A pool robot's pump throws water up through a round duct. This part covers the outlet. Datum: the duct's axis and its top edge, z = 0, up positive; mm.

Needs:
- Pass 12 m³/h of swirling water with little loss.
- Stop a 5.6 mm child's-finger probe; the impeller turns from z −14 down.
- Sit on the duct: bore 64, outside 68.6. A bead of Ø69.5 has its lower face at z −6.6; under it the duct is 68.3.
- Take the swirl's torque on the duct's key, on the −x side, 2.4 wide, reaching radius 37.1 and up to z −6.
- Clear the duct's ears, whose tops lie at z −12, and fit inside a deck hole of Ø74.6. The deck falls toward the rear, +y: its top lies at z 8 at the hole's front edge and at z −8 at the rear.
- Come off with a screwdriver for cleaning the impeller, and go back on without one.
- Live in sun and chlorinated water. 20,000 a year.

Water and fingers pull opposite ways, so I use thin swept vanes instead of a plate with holes. Fourteen vanes, 1.6 mm thick at the foot and 9 mm high, run outward; every second one stops short of the hub, where they would crowd. A ring at 20 mm radius ties them together. Further out the gaps would grow too wide, so a second ring, 5 mm high, is sunk between the vanes at 27.1 to 29.5 mm. No opening is then over 5.5 mm.

The skirt slips over the duct. Two tabs between slits carry barbs that catch 0.45 mm under the bead. That is little enough to push on by hand, and a notch near one tab lets a screwdriver pry it off. Another notch straddles the key.

It is moulded in ASA for sun and water. The slits open downward with a 4° lean, so the mould halves shut on each other there and no slide is needed.

The part in build123d (millimetres):

```python
"""Outlet grille. z = 0 is the skirt's foot, 9 mm below the duct's top edge; GRILLE_TOP and DUCT_KEY_TOP are heights above the pool's floor."""

import math
from build123d import *

DRAFT = 0.6
PLAY = 0.2  # in all, between the duct's key and its notch
SHUT_OFF = 4  # degrees of lean where the halves of a mould shut on each other
GRILLE_D, GRILLE_TOP, GRILLE_H, VANES, VANE_H = 73, 263, 18, 14, 9
FINGER_RING, FINGER_RING_H = (27.1, 29.5), 5  # sunk between the vanes, it leaves no opening over 5.5
GRILLE_TABS = (97, 277)
TAB_W = 8
TAB_Z = 2.4
PRY_NOTCH = 122
DUCT_D = 68.6
DUCT_KEY_W, DUCT_KEY_TOP = 2.4, 248  # keeps the swirl from turning the grille


def tan(degrees):
    return math.tan(math.radians(degrees))


def polar(r, degrees, centre=(0, 0)):
    return centre[0] + r * math.cos(math.radians(degrees)), centre[1] + r * math.sin(math.radians(degrees))


def rounded(plan, radii, z=0, inset=0, least=0.3):
    """Rectangle x0, x1, y0, y1 at height z; radii: one, or those of the front and rear corners."""
    x0, x1, y0, y1 = plan
    front, rear = radii if isinstance(radii, tuple) else (radii, radii)
    with BuildSketch(Plane.XY.offset(z)) as sketch:
        with Locations(((x0 + x1) / 2, (y0 + y1) / 2)):
            Rectangle(x1 - x0 - 2 * inset, y1 - y0 - 2 * inset)
        fillet(sketch.vertices().group_by(Axis.Y)[0], max(front - inset, least))
        fillet(sketch.vertices().group_by(Axis.Y)[-1], max(rear - inset, least))
    return sketch.sketch


def around(x, y, w, l):
    return x - w / 2, x + w / 2, y - l / 2, y + l / 2


def pad(plan, radii, start, end, inset=0, draft=DRAFT):
    """Rounded block from z = start to end; it narrows on the way by the draft, or widens if that is negative."""
    lost = abs(end - start) * tan(draft)
    if draft < 0:
        return pad(plan, radii, end, start, inset + lost, -draft)
    face = rounded(plan, radii, start, inset, lost + 0.2).face()
    if not draft:
        return Solid.extrude(face, (0, 0, end - start))
    return Solid.extrude_taper(face if end > start else -face, (0, 0, end - start), draft)


def sharp(shape, way, where=lambda middle: True):
    """A shape's sharp outside (1) or inside (-1) corners; where picks among them by their middles."""
    flanks = {}
    for face in shape.faces():
        for edge in face.edges():
            if edge.length and where(edge @ 0.5):
                flanks.setdefault(edge, []).append((face.normal_at(edge @ 0.5), edge % 0.5))
    return [edge for edge, ((first, along), *other) in flanks.items() if other and way * first.cross(other[0][0]).dot(along) > 0.3]


def outline(points, on=Plane.XY):
    with BuildSketch(on) as sketch:
        with BuildLine():
            Polyline(*points, close=True)
        make_face()
    return sketch.sketch


def turned(points):
    """Solid of revolution about z from (radius, z) corners."""
    return Solid.revolve(outline(points, Plane.XZ).face(), 360, Axis.Z)


def vane(start, half, z):
    """Section of one swept vane of the grille, from radius start out to the skirt."""
    end, sweep = GRILLE_D / 2 - 1, 1.7  # degrees a millimetre
    flanks = [[polar(r, sweep * r + way * math.degrees(half * math.hypot(1 / r, math.radians(sweep)))) for r in (start, (start + end) / 2, end)]
              for way in (-1, 1)]
    with BuildSketch(Plane.XY.offset(z)) as sketch:
        with BuildLine():
            ThreePointArc(*flanks[0])
            Line(flanks[0][-1], flanks[1][-1])
            ThreePointArc(*flanks[1][::-1])
            Line(flanks[1][0], flanks[0][0])
        make_face()
    return sketch.sketch


def grille_notches():
    """In the skirt: for the duct's key, for a screwdriver, and on both sides of each tab."""
    r = GRILLE_D / 2
    notch = lambda y, width, top: pad(around(r, y, 6, width), 0.3, top, -1, draft=-SHUT_OFF)
    slits = [Rot(0, 0, turn) * notch(way * (TAB_W / 2 + 1.1), 1, GRILLE_H - VANE_H) for turn in GRILLE_TABS for way in (-1, 1)]
    return [Rot(0, 0, 180) * notch(0, DUCT_KEY_W + PLAY, DUCT_KEY_TOP + 0.5 - GRILLE_TOP + GRILLE_H), Rot(0, 0, PRY_NOTCH) * notch(0, 7.5, 5), *slits]


r, low = GRILLE_D / 2, GRILLE_H - VANE_H
grip = DUCT_D / 2
with BuildPart() as grille:
    add(turned(((grip + 0.75, 0), (r + 0.25, 0), (r - 0.1, GRILLE_H - 0.5), (r - 0.5, GRILLE_H), (grip + 1.2, GRILLE_H), (grip + 1.2, low), (grip + 0.55, low))))
    # Two tabs of the skirt snap under the duct's bead; a screwdriver in the notch beside the rear tab pries the grille off
    with BuildPart():
        add(turned(((grip + 1, 0.2), (grip + 1, TAB_Z - 0.1), (grip, TAB_Z - 0.1), (grip, TAB_Z - 0.6))))
        add([Rot(0, 0, turn) * pad(around(r, 0, 8, TAB_W - 1), 0.3, -1, low) for turn in GRILLE_TABS], mode=Mode.INTERSECT)
    add(grille_notches(), mode=Mode.SUBTRACT)
    lost, (inner, outer) = VANE_H * tan(1.2), FINGER_RING
    with BuildPart() as lattice:
        add(turned(((grip + 0.65, low), (r - 0.6, low), (r - 0.6, GRILLE_H), (grip + 0.75, GRILLE_H))))
        add(turned(((20, low), (21.6, low), (21.6 - lost, GRILLE_H), (20 + lost, GRILLE_H))))
        add(turned(((0, GRILLE_H - 2), (4, GRILLE_H - 2), (4.2, low), (6, low), (6 - lost, GRILLE_H), (0, GRILLE_H))))
        blades = [extrude(vane(start, 0.8, low), amount=VANE_H, dir=(0, 0, 1), taper=1.2, mode=Mode.PRIVATE) for start in (5.2, 11.5)]
        # Every second vane stops short of the hub
        add([blades[k % 2].rotate(Axis.Z, k * 360 / VANES) for k in range(VANES)])
        fillet(sharp(lattice.part, -1, lambda p: math.hypot(p.X, p.Y) > 5), 0.8)
    add(turned(((inner, low), (outer, low), (outer - 0.5, low + FINGER_RING_H), (inner + 0.5, low + FINGER_RING_H))))

result = grille.part
```
